Design the base of a switchgear interlock, which sits behind a front sheet and is held by a mullion at its right.

Datum: mullion's left face, back of the sheet, level of the hub axis. Millimetres.

- Two lever hubs, 140 across, axis 38 back, project through the front. They turn between cheeks that stand on the base, inner faces 36 and 112.5 left. The left cheek is also bolted to the frame's left post with two M8: 122 back; 30 up, 30 down.
- Mullion bolts M8: 37 back; 48 up, 202 down.
- Cable ties hold a wiring loom to the mullion through 5 mm holes, which the base must leave open: 42 back; 8 up, 112 down.
- Sheet screws M6: 20 and 119 left; 65 up, 125 down.
- Slide guides, M8 bolts from the front: 64 and 93 left, 96 down.
- Selector M22 x 1.5: 95 left; index plunger M12: 35 left; both 182 down.
- A door bolt, 22 high and 5 thick, slides sideways past the mullion, front face 33.5 back, centred 265 down.

The sheet's rim allows 136 left, 91 up, 288 down. A locked 500 mm lever may be pulled with 750 N: 375 N m. Indoors; 400 a year.

Hubs, slide and selector take their positions from this piece, so it is laser-cut as one blank of 5 mm S235. A single fold then gives a face 132 mm wide and a leg 50 mm deep that lies on the mullion. Both are 366 mm high, inside the sheet's rim.

The hub window is 76.5 x 128 mm. Its sides are flush with the cheeks' inner faces, so the cheeks stand on solid plate and are welded there. At the back of the plate a hub is 123.5 mm high, which leaves about 2 mm above and below.

The thickness lets screws, selector and plunger thread straight into the plate; an M8 gets 5 / 1.25 = 4 turns. The guide bolts pass through 9 mm holes.

A notch in the leg guides the door bolt with 0.2 mm above and below. It is open to the rear, so the bolt can be fitted later.

Zinc plating follows the welding. How far the face bends under a locked lever is still to be tested.

The model, in CadQuery:

```python
"""Chassis. Lies behind the face plate; its leg is bolted to the mullion. Origin: the outer corner of the fold, level with the hubs."""

import cadquery as cq

SHEET = 2
MEMBER_DEEP = 30
MULLION_X = 150
CLEARANCE = {4: 4.5, 5: 5.5, 6: 6.6, 8: 9, 10: 11, 12: 13.5}  # holes for bolts, ISO 273 medium
PROUD = 22
INTERLOCK_FACE = (12, 174, 952, 1335)
CHASSIS_THICK = 5
CHASSIS_Y = SHEET - PROUD
CHASSIS_BOLTS = [(17, 1040), (17, 1290)]  # into the mullion
FACE_SCREWS = [(x, z) for x in (31, 130) for z in (1117, 1307)]
HUB_AXIS = (18, 1242)
CHEEK_X, CHEEK_THICK = (32.5, 114), 5
SELECTOR_AT = (55, 1060)
INDEX_R = 60
GUIDE_Z = 1146
GUIDE_BOLT_X = (57, 86)
BOLT_Y = (13.5, 18.5)
BOLT_Z = (966, 988)
BOLT_PLAY = 0.2
TIE_HOLE = 5
MULLION_TIE_Y, MULLION_TIE_Z = 22, (1490, 1370, 1250, 1130)


def block(x0, x1, y0, y1, z0, z1):
    return cq.Workplane("XY", origin=(x0, y0, z0)).box(x1 - x0, y1 - y0, z1 - z0, centered=False)


INDEX_AT = (SELECTOR_AT[0] + INDEX_R, SELECTOR_AT[1])


def on(*spots):
    return [(x - MULLION_X, z - HUB_AXIS[1]) for x, z in spots]


level = HUB_AXIS[1]
edge, depth = 18 - MULLION_X, MEMBER_DEEP - CHASSIS_Y
bottom, top = INTERLOCK_FACE[2] + 5 - level, INTERLOCK_FACE[3] - 12 - level

# The folded strip, with an inside radius of one thickness
part = (
    cq.Workplane("XY", origin=(0, 0, bottom))
    .moveTo(edge, 0)
    .lineTo(-2 * CHASSIS_THICK, 0)
    .tangentArcPoint((2 * CHASSIS_THICK, 2 * CHASSIS_THICK))
    .lineTo(0, depth)
    .lineTo(-CHASSIS_THICK, depth)
    .lineTo(-CHASSIS_THICK, 2 * CHASSIS_THICK)
    .tangentArcPoint((-CHASSIS_THICK, -CHASSIS_THICK))
    .lineTo(edge, CHASSIS_THICK)
    .close()
    .extrude(top - bottom)
)

part = part.cut(block(CHEEK_X[0] + CHEEK_THICK - MULLION_X, CHEEK_X[1] - MULLION_X, 0, CHASSIS_THICK, -64, 64))
part = part.cut(block(-CHASSIS_THICK, 0, BOLT_Y[0] - BOLT_PLAY - CHASSIS_Y, depth, BOLT_Z[0] - BOLT_PLAY - level, BOLT_Z[1] + BOLT_PLAY - level))

# Holes in the plate
for d, spots in ((6, FACE_SCREWS), (CLEARANCE[8], [(x, GUIDE_Z) for x in GUIDE_BOLT_X]), (22, [SELECTOR_AT]), (12, [INDEX_AT])):
    part = part.cut(cq.Workplane("XZ").pushPoints(on(*spots)).circle(d / 2).extrude(-CHASSIS_THICK))

# Holes in the leg
for d, spots in ((8, CHASSIS_BOLTS), (TIE_HOLE, [(MULLION_TIE_Y, z) for z in MULLION_TIE_Z[2:]])):
    points = [(y - CHASSIS_Y, z - level) for y, z in spots]
    part = part.cut(cq.Workplane("YZ").pushPoints(points).circle(d / 2).extrude(-CHASSIS_THICK))

result = part
```
